- Needed: 800 a year, four to a vehicle.
- The arm sticks out level from the end of a driverless vehicle's welded steel frame, and with its twin carries sensors, lights and a floor tray.
- Its root is welded to an upright 6 mm steel plate. All distances run from that plate.
- Flat underside: M5 screws for the tray at 32 and 192 mm, and for the light bracket at 239 and 265 mm.
- Flat top, 60 mm above the underside: M5 screws for the sensor plate at 212 and 267 mm.
- The light bracket's upright stands at 295 mm.
- Load: 5 kg of equipment, and 400 N endwise when someone shoves a dead vehicle.
- Screws go in from outside; nobody can hold a nut.

Two flat faces 60 mm apart and a straight run between them describe a piece of box section, so I saw the arm from 60 x 30 x 5 mm hot-finished steel tube. No folding or extra brackets are needed.

The wall is chosen for the threads: 5 mm gives an M5 screw six turns, which replaces the nuts nobody can reach. Strength then looks after itself: 400 N on some 760 mm² is about 0.5 MPa. Bending adds some 2.6 MPa at the root, even with all 5 kg at the tip and the shove coming in at the underside, 30 mm off the axis (26 N m on 9900 mm³). Mild steel yields at 235 MPa. The 30 mm width leaves a flat 15 mm wide between the rounded corners for the screws to pull against.

At 279 mm long, the arm carries the last screw 12 mm from its end and stops 16 mm short of the light bracket's upright, clear of its bend. The holes are drilled and tapped in a jig.

CAD program (build123d, mm):

```python
"""Nose arm. It points to -y, and y counts from the vehicle's middle: the plate's face is at y = -333. z = 0 is the arm's mid-height."""

from build123d import *

WEB = 6
CROSS_OUTER = 330
ARM_W = 30
ARM_H = 60
ARM_WALL = 5
ARM_R = 7.5
ARM_FROM = CROSS_OUTER + WEB / 2
ARM_TO = 612
SENSOR_SCREW_YS, TRAY_SCREW_YS, RAIL_SCREW_YS = (545, 600), (365, 525), (572, 598)
CUT = Mode.SUBTRACT


def holes(d, points, plane=Plane.XY):
    with BuildSketch(plane) as sketch:
        with Locations(*points):
            Circle(d / 2)
    return sketch.sketch


with BuildPart() as arm:
    with BuildSketch(Plane.XZ.offset(ARM_FROM)):
        RectangleRounded(ARM_W, ARM_H, ARM_R)
        RectangleRounded(ARM_W - 2 * ARM_WALL, ARM_H - 2 * ARM_WALL, ARM_R - ARM_WALL, mode=CUT)
    extrude(amount=ARM_TO - ARM_FROM)
    extrude(holes(5, [(0, -y) for y in SENSOR_SCREW_YS]), ARM_H, mode=CUT)
    extrude(holes(5, [(0, -y) for y in TRAY_SCREW_YS + RAIL_SCREW_YS]), -ARM_H, mode=CUT)

result = arm.part
```
